Holds a 3.3 g video camera in the canopy of a small quadcopter and lets the owner set its tilt. Datum: the tilt axis where it crosses the lens axis; z runs forward along the lens, x along the tilt axis.

- Camera: round barrel, 8.4 mm across, up to z 4.8. Behind z 0 it becomes a 9 mm square mount. The lens, 9.6 mm across, is screwed in later and starts at z 6.
- Canopy: a half-round seat of 1.45 mm radius in each cheek, with its floor at x = ±9.8. A 1.4 mm screw passes through each cheek and reaches in to x = ±6.3.
- The set angle must hold in flight and be changed with a small screwdriver.
- The camera must not slip or turn in its holder in a crash.
- 20,000 a year.

Two grips are needed, one on the barrel and one on the cheeks, and both can come from a single PA6 moulding. It is parted through the arms and pulled along the lens, while slides at the sides carry the core pins for the screw holes.

A ring with an 8.4 mm bore and a 1.1 mm wall slips over the barrel from the front while the lens is out. It is 3 mm deep, so it ends well short of the lens. A 0.9 mm slit at the top lets one 1.2 mm screw close it. One lug has a clearance hole. The other is 2.4 mm thick, for the thread.

Two arms, 2.8 mm across, end at x = ±9.75, so the canopy's screws only have to draw each cheek in by 0.05 mm to clamp it. Pilot holes 4.2 mm deep give those screws about 3.4 mm of thread. The arms start at x = ±4.65 and pass beside the square mount with 0.15 mm of play, which limits how far the camera can turn.

The model, in FreeCAD:

```python
"""Camera holder."""

import FreeCAD as App
import Part
from FreeCAD import Vector

PILOT_D = 1.05
PIVOT_IN = 9.8
SADDLE_PLAY = 0.05
BARREL_D, MOUNT_W, HOLDER_D, HOLDER_FRONT = 8.4, 9, 10.6, 3
ARM_D, ARM_ROOT, ARM_END, ARM_HOLE_DEPTH = 2.8, (MOUNT_W / 2 + 0.15, 5.8), PIVOT_IN - SADDLE_PLAY, 4.2
SLIT, HEAD_LUG_T, THREAD_LUG_T, LUG_W, CLAMP_Y = 0.9, 1.7, 2.4, 2.8, 6.9
CLAMP_PILOT_D, CLAMP_CLEAR_D = 0.95, 1.3  # holes for the 1.2 mm clamp screw

X = Vector(1, 0, 0)

CLAMP_Z = HOLDER_FRONT - LUG_W / 2 + 0.2
HEAD_LUG_X, THREAD_LUG_X = SLIT / 2 + HEAD_LUG_T, SLIT / 2 + THREAD_LUG_T


def holder_pins():
    """The cored holes: a pilot in each arm, and the clamp screw's way through the lugs."""
    arm = Part.makeCylinder(PILOT_D / 2, ARM_HOLE_DEPTH, Vector(ARM_END - ARM_HOLE_DEPTH, 0, 0), X)
    clear, pilot = (Part.makeCylinder(d / 2, x, Vector(0, CLAMP_Y, CLAMP_Z), X * way)
                    for way, d, x in ((1, CLAMP_CLEAR_D, HEAD_LUG_X), (-1, CLAMP_PILOT_D, THREAD_LUG_X)))
    return [arm, clear, arm.mirror(Vector(0, 0, 0), X), pilot]


def clamp_lugs():
    """Both lugs in one piece, before the slit parts them."""
    root, low, high = BARREL_D / 2, CLAMP_Z - LUG_W / 2, CLAMP_Z + LUG_W / 2
    a, b, tip, c, d = (Vector(-THREAD_LUG_X, y, z) for y, z in (
        (root, low), (CLAMP_Y, low), (CLAMP_Y + LUG_W / 2, CLAMP_Z), (CLAMP_Y, high), (root, high)))
    profile = Part.Wire([
        Part.LineSegment(a, b).toShape(),
        Part.Arc(b, tip, c).toShape(),
        Part.LineSegment(c, d).toShape(),
        Part.LineSegment(d, a).toShape(),
    ])
    return Part.Face(profile).extrude(X * (THREAD_LUG_X + HEAD_LUG_X))


ring = Part.makeCylinder(HOLDER_D / 2, HOLDER_FRONT)
block_w = ARM_D + 0.4
block = Part.makeBox(2 * ARM_ROOT[1], block_w, HOLDER_FRONT, Vector(-ARM_ROOT[1], -block_w / 2, 0))
block = block.makeFillet(0.4, [e for e in block.Edges if e.BoundBox.ZLength > HOLDER_FRONT / 2])

arm = Part.makeCylinder(ARM_D / 2, ARM_END - ARM_ROOT[0], Vector(ARM_ROOT[0], 0, 0), X)
arm = arm.makeChamfer(0.2, [e for e in arm.Edges if e.CenterOfMass.x > ARM_END - 0.01])

holder = ring.multiFuse([block, arm, arm.mirror(Vector(0, 0, 0), X), clamp_lugs()]).removeSplitter()
holder = holder.cut(Part.makeBox(SLIT, 20, 20, Vector(-SLIT / 2, 0, -10)))
holder = holder.cut(Part.makeCylinder(BARREL_D / 2, 20, Vector(0, 0, -10)))
holder = holder.cut(Part.makeCone(BARREL_D / 2 + 0.3, BARREL_D / 2, 0.3))
for pin in holder_pins():
    holder = holder.cut(pin)

result = holder.removeSplitter()
Part.show(result)
```
